Two small spur gears run on the flat end of a gear housing inside a prosthetic hand, close to loose motor leads. They need a cover that keeps the leads out and the grease in. Take the larger gear's axis as zero, with positions across and up on the housing's face. That gear is 12.8 mm over its teeth; the smaller one, at (6, -8), is 8.8 mm. Both fill the height from 0.55 to 3.05 mm above the face. The face ends 4.5 mm above the larger gear's axis, and is cut off aslant from (4, 4.5) to (12.3, -5). On the larger gear's axis a 6 mm clip reaches 3.65 mm and a 3 mm shaft end 4.65 mm. The housing offers two M2 threads at (-5.5, -10) and (-1.5, -15). Nothing loads the cover but the leads. 150 are made each year, and space in the palm is short, so keep it low.

With no load to carry, the cover can be as thin as it prints reliably. Powder-printed PA12 with 0.9 mm walls needs no tool at 150 a year.

The outline wraps both gears closely: two arcs joined by their tangents, 0.4 mm clear of the teeth. The inside is 3.4 mm deep, which leaves 0.35 mm over the gears.

The clip and the shaft end stand higher, but only in the middle of the larger gear. Raising the whole roof for them would waste room, so a small tapered blister covers them alone. The cover is 4.3 mm high in general and about 5.9 mm at the blister. The outer edge is chamfered 0.6 mm.

Both threads lie to one side, so a single flat ear, 1.5 mm thick with two 2.2 mm holes, reaches out to them.

The cover alone would not keep the leads out or the grease in: the larger gear's teeth stand 1.9 mm past the top of the housing's face, and there the cover's back is open by up to 2.3 mm. A floor of its own would stop it going on over the gears. So a steel washer 0.3 mm thick, 13.2 mm outside and 7.4 mm inside, closes the back. It is glued to the face round the 7 mm flange of the larger gear's bush, before that gear goes on. That leaves a slit of under 0.3 mm, too narrow for a lead, and 0.25 mm between washer and gears.

The model, in CadQuery:

```python
"""Gear case. Height runs along x from the housing's face at x = 26.5; across is y and up is z.
The larger gear's axis is WORM_AT, at y = 9 and z = 22, and the smaller one's is SWING_MOTOR_AT."""

import math
import cadquery as cq

CLEAR = {1.6: 1.8, 2: 2.2, 2.5: 2.7, 3: 3.2}
RUN = 0.04  # running clearance, off the shaft
END_PLAY = 0.05
WORM_AT = (9, 22)
SWING_MOTOR_AT = (15, 14)
HOUSING_X = (7, 26.5)
CASE_SCREWS = [(3.5, 12), (7.5, 7)]
CLIP_D = 6
CLIP_T = 0.6
SPUR_MODULE = 0.4
PINION_TEETH = 20
GEAR_TEETH = 30
SPUR_W = 2.5
SMALL_BUSH = (3, 5, 3, 7, 0.5)
CASE_WALL, CASE_DEPTH, CASE_EAR = 0.9, 3.4, 1.5
SPUR_X = HOUSING_X[1] + SMALL_BUSH[4] + END_PLAY


def face():
    """A workplane on the housing's face, with y across and z up."""
    return cq.Workplane("YZ", origin=(HOUSING_X[1], 0, 0))


def turned(profile):
    """A solid of revolution about the larger gear's axis from (radius, height) corners."""
    return (
        cq.Workplane("XY", origin=(HOUSING_X[1], *WORM_AT))
        .polyline([(height, radius) for radius, height in profile])
        .close()
        .revolve(360, (0, 0, 0), (1, 0, 0))
    )


def lever(a, ra, b, rb):
    """Two discs and the web between their tangents."""
    spread = math.acos((ra - rb) / math.dist(a, b))
    way = math.atan2(b[1] - a[1], b[0] - a[0])

    def rim(centre, r, turn):
        return (centre[0] + r * math.cos(way + turn), centre[1] + r * math.sin(way + turn))

    return (
        face()
        .moveTo(*rim(a, ra, spread))
        .threePointArc(rim(a, ra, math.pi), rim(a, ra, -spread))
        .lineTo(*rim(b, rb, -spread))
        .threePointArc(rim(b, rb, 0), rim(b, rb, spread))
        .close()
    )


JOURNAL_R = (SMALL_BUSH[0] - RUN) / 2
CLIP_X = SPUR_X + SPUR_W
WORM_END = CLIP_X + CLIP_T + 1

gear_r, pinion_r = (SPUR_MODULE * (teeth / 2 + 1) + 0.4 for teeth in (GEAR_TEETH, PINION_TEETH))

case = (
    lever(WORM_AT, gear_r + CASE_WALL, SWING_MOTOR_AT, pinion_r + CASE_WALL)
    .extrude(CASE_DEPTH + CASE_WALL)
    .faces(">X")
    .edges()
    .chamfer(0.6)
)

ears = (
    lever(CASE_SCREWS[0], 2.5, CASE_SCREWS[1], 2.5)
    .extrude(CASE_EAR)
    .union(
        face()
        .polyline([CASE_SCREWS[0], CASE_SCREWS[1], (SWING_MOTOR_AT[0], 9), WORM_AT, (CASE_SCREWS[0][0], 19)])
        .close()
        .extrude(CASE_EAR)
    )
    .cut(face().pushPoints(CASE_SCREWS).circle(CLEAR[2] / 2).extrude(CASE_EAR))
)
case = case.union(ears)

# a blister over the clip and the shaft end
blister, hollow = (
    turned([
        (0, 1),
        (CLIP_D / 2 + 0.4 + wall, 1),
        (CLIP_D / 2 + 0.4 + wall, CASE_DEPTH + 0.6 + wall / 2),
        (JOURNAL_R + wall / 2, WORM_END - HOUSING_X[1] + 0.3 + wall),
        (0, WORM_END - HOUSING_X[1] + 0.3 + wall),
    ])
    for wall in (CASE_WALL, 0)
)
case = case.union(blister).cut(hollow)

# also clears the 13.2 mm washer that closes the back past the housing's face
case = case.cut(lever(WORM_AT, gear_r, SWING_MOTOR_AT, pinion_r).extrude(CASE_DEPTH))

result = case
```
